This heat shield lies under a graphite heater and spares the cooled floor below.

Take the chamber's axis as datum. Sixteen ceramic posts carry the shield, at radii 87, 146, 209 and 260, each at ±45 and ±135°. Their shoulders are 23 across and 98 above the floor; above them the posts are 16 across. The heater's underside is at 108.

Four live electrodes stand at x = 218 and x = −252, y = ±50. Their heads, 25 across, are in place before the shield is lowered over them. Temperature probes 3 across pass at radius 220, 65° and radius 260, 115°. A rotating spindle, whose foot is 80 across, is lowered through the middle afterwards. A cylinder of 283 inner radius surrounds everything.

Expect 1,200 °C in hydrogen, and vacuum. We build 60 a year.

At 1,200 °C in hydrogen, molybdenum sheet keeps its shape and grows little. A flat disc 1 mm thick, laser cut, is enough, as it carries only itself and rests by weight.

Growth sets the holes. At the outer posts the sheet moves 260 × 5.6e-6 × 1,180 = 1.7 mm. Holes of 20 leave 2 round the 16 mm posts and still sit on the 23 mm shoulders.

The electrode holes are 35, so the heads pass with 5 all round. Those at x = −252 come within 3.6 of the disc's edge, the narrowest strip in the part. The probe holes are 10, and the middle is open to 86, which lets the spindle's foot through with 3 a side.

The outer radius is 278. That covers nearly the whole floor and leaves 5 to the cylinder, of which growth takes under 2.

CAD program (FreeCAD, mm):

```python
"""Upper shield."""

import FreeCAD as App
import Part
from FreeCAD import Vector
from math import cos, radians, sin

PROBE_HOLE = 10
HEATER_EYE = 63
TRACK_WIDTHS = (21, 23, 24, 25, 26, 25)
SLOT_W = 6
EDGE_W = 34
ZONES_X = (218, -252)
TERMINAL_Y = 50
SHIELD_IN, SHIELD_OUT, SHIELD_T, SHIELD_PLAY, ELECTRODE_GAP = 43, 278, 1, 4, 5
POST_STEPS = ((30, 88), (23, 98), (16, 108))  # diameter and height: lower shield, upper shield, heater
POST_ANGLES = (45, 135)
ELECTRODE_D = 25
*TRACKS_IN, EDGE_IN = [HEATER_EYE + sum(TRACK_WIDTHS[:k]) + k * SLOT_W for k in range(len(TRACK_WIDTHS) + 1)]


def polar(r, angle):
    return r * cos(radians(angle)), r * sin(radians(angle))


def pairs(r, angles):
    return [polar(r, side * a) for a in angles for side in (1, -1)]


POST_RADII = [r - SLOT_W / 2 for r in TRACKS_IN[1::2]] + [EDGE_IN + EDGE_W / 2]  # a post under a slot carries both tracks
POSTS_AT = [p for r in POST_RADII for p in pairs(r, POST_ANGLES)]
POLES = [(0, TERMINAL_Y), (0, -TERMINAL_Y)]
TERMINALS_AT = [(zone + x, y) for zone in ZONES_X for x, y in POLES]
PROBES_AT = (polar(220, 65), polar(260, 115))


def shield_holes(level):
    sizes = (POSTS_AT, POST_STEPS[level + 1][0] + SHIELD_PLAY), (TERMINALS_AT, ELECTRODE_D + 2 * ELECTRODE_GAP), (PROBES_AT, PROBE_HOLE), ([(0, 0)], 2 * SHIELD_IN)
    return [(p, d) for places, d in sizes for p in places]


r = SHIELD_OUT
holes = shield_holes(1)
thickness = SHIELD_T

disc = Part.makeCylinder(r, thickness)
disc = disc.cut([Part.makeCylinder(d / 2, thickness + 2, Vector(x, y, -1)) for (x, y), d in holes])

result = disc
Part.show(result)
```
